- Core under the magnets of a servo motor's rotor. Two sit end to end and share 28 mm long magnets; 40,000 a year.
- Datum: shaft axis and one end face.
- Shaft: steel, ground to 15.02 ±0.004 mm; the core is pressed on and passes the torque.
- Magnets: eight, 7.4 mm wide, flat underneath at 10 mm from the axis, crowned to 12.9 mm. They are glued, and the core must place them round the axis.
- Glass tape is wound over the crowns afterwards.
- An aluminium ring closes each outer end.
- 1.91 N m peak for the pair, 4500 rpm.
- The core also closes the magnetic path between neighbouring poles.

The core needs eight accurate flats and a magnetic material. Pressing iron powder gives the flats without milling, and only the bore is ground. A 28 mm length over a 2.5 mm wall would press unevenly, so each piece is 14 mm long.

The flats are 20 mm across. Low ribs between them, 22.3 mm over their tops, stand about 0.5 mm above the flats and place each magnet with 0.1 mm of play. They stay well below the crowns, so the tape never touches them. The wall under a magnet is 2.5 mm, less than the 3.7 mm of a half pole, so the steel shaft carries part of the flux.

A 15 JS6 bore leaves at least 0.010 mm of press, roughly 20 MPa. The pair then holds 0.12 × 20 × π × 15² × 28 / 2 = 24,000 N mm, or 24 N m, far above the peak. Chamfers of 0.3 mm start the bore on the shaft.

CAD program (CadQuery, mm):

```python
"""Rotor yoke."""

import cadquery as cq

EDGE = 0.3  # lead-in chamfer
POLES = 8
LAM_T, LAMS = 0.5, 56
STACK = LAM_T * LAMS
YOKE_AF, YOKE_BORE, YOKE_RIB_D = 20, 15, 22.3
YOKE_L = STACK / 2  # two halves, each short enough to be pressed from powder
MAGNET_W = 7.4
MAGNET_R = 12.9
MAGNET_PLAY = 0.1


def yoke_body():
    """One flat for each magnet, between ribs that place it."""
    seats = (
        cq.Workplane("XY")
        .polarArray(YOKE_AF / 2 + MAGNET_R / 2, 0, 360, POLES)
        .rect(MAGNET_R, MAGNET_W + MAGNET_PLAY)
        .extrude(YOKE_L)
    )
    return (
        cq.Workplane("XY")
        .circle(YOKE_RIB_D / 2)
        .circle(YOKE_BORE / 2)
        .extrude(YOKE_L)
        .cut(seats)
    )


result = yoke_body().edges(cq.selectors.RadiusNthSelector(0)).chamfer(EDGE)
```
